Inside a robot's hollow upper arm, the wires to the elbow hang in a U-shaped loop that rolls up and down as the elbow bends. The arm leans every way, so the loop needs guiding or it will buckle. z runs up the arm from the shoulder axis, x outward from the robot's middle, y across.

- Harness: flat, 24 mm wide in x and 10.4 mm thick. The legs of the U are 36 mm apart in y, centred on x = 129, y = −22.
- The bottom of the U, on the harness's centre line, travels from z = 87 to 226.
- The hollow is ±50 mm wide at x = 114, and at least ±57 from x = 127 outward.
- Fix to the arm's outer wall with two M4 screws at y = −38, z = 140 and 176. The wall's inside lies at x = 150 and 152 there, and leans 2.5°.
- Nothing may chafe thin wire insulation. 500 a year.

Both legs should lie against a wall wherever the loop stands, so the guide is a closed rectangular tube. Inside it measures 26 mm for the 24 mm width, and 51 mm for the loop's 36 + 10.4 = 46.4 mm. It runs from z = 86 to 234 and so covers the whole travel of the U's bottom. The legs begin 18 mm higher. Over the top 10 mm of the travel they stand above the tube, at the end from z = 244, and only the bend is still in it; the rim lets that stray by less than 5 mm to either side.

The wires slide on it constantly. PA12 is slippery and tough, but the print leaves the grain of the powder. Tumbling hardly reaches the inside of a long tube, so the duct is vapour-smoothed, which does. The rims are rounded by 0.9 mm and the inner corners by 3 mm.

The walls are 2 mm. Outside that makes 30 × 55 mm, which just clears the narrowing hollow at y = −49.5.

Two Ø12 bosses bridge the 6 to 8 mm to the arm's wall, tilted with it, and hold heat-set M4 inserts. A mould for a long tube with leaning side bosses needs a core and slides, too much for 500 a year, so it is printed.

CAD program (build123d, mm):

```python
"""Harness duct. Both legs of the J3 loop lie against its walls, so the loop rolls in it and cannot buckle, however the arm leans."""

import math
from types import SimpleNamespace as Sizes
from build123d import *

ARM_FACE, ARM_KNEE, ARM_SLOPES, ARM_BACK = 160, 205, (-2.5, 12.5), 7  # the outer face peaks at the knee
J3_LOOP = Sizes(x=129, r=18, nose=105, wrap_z=31.5, tie=13.5)  # nose: height of the bend's centre with J3, the elbow, fully bent; the U's bottom is r lower
DUCT = Sizes(y=-22, room=(26, 51), wall=2, ends=(86, 234), screws=[(-38, 140), (-38, 176)])
X = Vector(1, 0, 0)
Y = Vector(0, 1, 0)


def arm_face_x(along):
    return ARM_FACE - (along - ARM_KNEE) * math.tan(math.radians(ARM_SLOPES[along > ARM_KNEE]))


LOWER_FACE = Plane((arm_face_x(0), 0, 0), Y, X.rotate(Axis.Y, -ARM_SLOPES[0]))


def prism(sketch, plane, low, high, mode=Mode.ADD):
    extrude(plane.offset(low) * sketch, high - low, dir=plane.z_dir, mode=mode)


def posts(plane, spots, d, low, high, mode=Mode.ADD, top_d=None):
    """Cylinders, or cones if top_d is given, that stand on a plane."""
    up = (Align.CENTER, Align.CENTER, Align.MIN)
    with Locations(*[plane.location * Pos(u, v, low) for u, v in spots]):
        if top_d:
            Cone(d / 2, top_d / 2, high - low, align=up, mode=mode)
        else:
            Cylinder(d / 2, high - low, align=up, mode=mode)


def oblong(wide, high, corner=0, at=(0, 0)):
    with BuildSketch() as sketch:
        with Locations(at):
            RectangleRounded(wide, high, corner) if corner else Rectangle(wide, high)
    return sketch.sketch


(deep, wide), at = DUCT.room, (J3_LOOP.x, DUCT.y)
with BuildPart() as duct:
    prism(oblong(deep + 2 * DUCT.wall, wide + 2 * DUCT.wall, 3 + DUCT.wall, at), Plane.XY, *DUCT.ends)
    prism(oblong(deep, wide, 3, at), Plane.XY, *DUCT.ends, Mode.SUBTRACT)
    fillet(duct.faces().filter_by(Axis.Z).edges(), 0.45 * DUCT.wall)
    for spot in DUCT.screws:
        root = LOWER_FACE.from_local_coords(spot).X - J3_LOOP.x - (deep + DUCT.wall) / 2
        posts(LOWER_FACE, [spot], 12, -root, -ARM_BACK)
    posts(LOWER_FACE, DUCT.screws, 5, -ARM_BACK - 6.5, 0, Mode.SUBTRACT)  # for heat-set inserts

result = duct.part
```
